We need the bottom of a built-in fireplace's casing. Datum: x from the centre, y back from the casing front, z up from the floor.

The casing walls stand inside this part. Their outer faces lie at x = ±436 and y = 556, joined by 45° corners from (±436, 409.6) to (±289.6, 556). They take 4.8 mm sheet-metal screws at z = 13: y = 41, 206 and 372 on the sides, 74 mm either side of each corner's middle, and x = 0 and ±260 at the back. A front panel, its inner face at y = 1, takes 3.5 mm screws at x = ±127 and ±381, z = 13.

A 20 mm insulating board inside spreads the load of a 220 kg unit. The installer must fix the unit to a timber floor from outside with four 4.8 x 25 screws that travel with it. The side walls have 12 mm slots that clear these screws, up to z = 32, at y = 68 and 346. In transport nothing may pass x = ±465. Quantity: 1,500 a year.

The base locates the walls, holds the board and anchors the unit, all in a dry but warm place. I make it from 1 mm galvanised steel, laser-cut and folded. The floor carries the weight through the board, so thicker sheet gains nothing.

Six flanges, 25 mm high, wrap the walls, with open corners so that each folds freely. They have 5.3 mm clearance holes for the wall screws. The front flange has 2.6 mm pilots, because there the screws bite into this part.

The floor fixings are cut from the side flanges. Pairs of 1.5 mm slits free four tongues, 23.5 mm wide, from 5 mm above the floor up to 34 mm. They stay upright in transport, within the 874 mm width, and the installer folds them outwards. Each has a 3.6 mm pilot at z = 26 that holds its screw in transport, head outside and point inwards through the wall's slot. Parked the other way, the screw would reach 24 mm below the folded tongue, which lies only 5 mm above the floor, and would stop the fold halfway. So the installer takes the screw out, folds the tongue and drives the screw down through the same pilot.

CAD program (FreeCAD, mm):

```python
"""Base."""

import math

import FreeCAD as App
import Part
from FreeCAD import Vector

WIDTH = 874
DEPTH = 557
CORNER = 147
SHEET = 1
TRIM = 1.5
RIM, RIM_SCREW = 25, 13  # flange height, and its screws from the fold
RIM_SIDE_Y, RIM_CORNER_U, RIM_BACK_X = (41, 206, 372), (-74, 74), (-260, 0, 260)
TAB_Y, TAB_W, TAB_H, TAB_SCREW_Z = (68, 346), 25, 34, 26
FOOT_SCREW_X = (-381, -127, 127, 381)
CLEAR = 5.3
PILOT = 3.6
SMALL_PILOT = 2.6
UP = Vector(0, 0, 1)


def inset(points, by):
    """A closed outline moved to its left."""
    corners = [Vector(*p) for p in points]
    left = [UP.cross(b - a).normalize() for a, b in zip(corners, corners[1:] + corners[:1])]
    return [c + (a + b) * (by / (1 + a.dot(b))) for c, a, b in zip(corners, left[-1:] + left, left)]


HALF = WIDTH / 2
# origin and horizontal direction of each wall
SIDE = (Vector(0, 0, 0), Vector(0, 1, 0))
SLANT = (Vector(HALF - CORNER / 2, DEPTH - CORNER / 2, 0), Vector(-1, 1, 0).normalize())
BACK = (Vector(0, DEPTH, 0), Vector(-1, 0, 0))
FRONT = (Vector(0, 0, 0), Vector(1, 0, 0))


def flange(a, b, height, t):
    """A flange folded up from a plate on z = 0, which lies to the left of the line a-b."""
    run = b - a
    out = run.cross(UP).normalize()

    def at(x, z):
        return a + out * x + UP * z

    def bend(r):
        """The quarter circle of radius r about the fold, from the plate to the flange."""
        k = r * math.sqrt(0.5)
        return Part.Arc(
            at(-2 * t, 2 * t - r), at(-2 * t + k, 2 * t - k), at(-2 * t + r, 2 * t)
        ).toShape()

    profile = Part.Wire(
        [
            Part.makeLine(at(-3 * t, 0), at(-2 * t, 0)),
            bend(2 * t),
            Part.makeLine(at(0, 2 * t), at(0, height)),
            Part.makeLine(at(0, height), at(-t, height)),
            Part.makeLine(at(-t, height), at(-t, 2 * t)),
            bend(t),
            Part.makeLine(at(-2 * t, t), at(-3 * t, t)),
            Part.makeLine(at(-3 * t, t), at(-3 * t, 0)),
        ]
    )
    return Part.Face(profile).extrude(run)


def pan(outline, height, t):
    """A plate with a flange on each edge and open corners."""
    flat = inset(outline, 2 * t)
    plate = Part.Face(Part.makePolygon(flat + flat[:1])).extrude(UP * t)
    flanges = []
    for a, b in zip(flat, flat[1:] + flat[:1]):
        along = (b - a).normalize() * t
        out = along.cross(UP) * 2
        flanges.append(flange(a + out + along, b + out - along, height, t))
    return plate.multiFuse(flanges).removeSplitter()


def drill(wall, across, z, d, depth=12):
    origin, along = wall
    normal = along.cross(UP)
    return [
        Part.makeCylinder(d / 2, 2 * depth, origin + along * u + UP * z - normal * depth, normal)
        for u in across
    ]


base = pan(
    [
        (HALF, SHEET),
        (HALF, DEPTH - CORNER),
        (HALF - CORNER, DEPTH),
        (-(HALF - CORNER), DEPTH),
        (-HALF, DEPTH - CORNER),
        (-HALF, SHEET),
    ],
    RIM,
    SHEET,
)

# floor tabs, folded up for transport
tabs = []
for y in TAB_Y:
    width, height = TAB_W - TRIM, 2 * (TAB_H - RIM)
    tab = Part.makeBox(SHEET, width, height, Vector(HALF - SHEET, y - width / 2, RIM - height / 2))
    corners = [e for e in tab.Edges if abs(e.tangentAt(e.FirstParameter).x) > 0.9]
    tab = tab.makeFillet(4, corners)
    tabs += [tab, tab.mirror(Vector(0, 0, 0), Vector(1, 0, 0))]
slits = [
    Part.makeBox(
        2 * WIDTH,
        TRIM,
        2 * RIM - 10,
        Vector(-WIDTH, y + side * TAB_W / 2 - TRIM / 2, 5),
    )
    for y in TAB_Y
    for side in (-1, 1)
]
base = base.multiFuse(tabs).removeSplitter().cut(slits)

# rim screws
slant_holes = drill(SLANT, RIM_CORNER_U, RIM_SCREW, CLEAR)
slant_holes += [hole.mirror(Vector(0, 0, 0), Vector(1, 0, 0)) for hole in slant_holes]
base = (
    base.cut(drill(SIDE, RIM_SIDE_Y, RIM_SCREW, CLEAR, WIDTH))
    .cut(slant_holes)
    .cut(drill(BACK, RIM_BACK_X, RIM_SCREW, CLEAR))
)

# tab and foot screws
base = base.cut(drill(SIDE, TAB_Y, TAB_SCREW_Z, PILOT, WIDTH)).cut(
    drill(FRONT, FOOT_SCREW_X, RIM_SCREW, SMALL_PILOT)
)

result = base.removeSplitter()
Part.show(result)
```
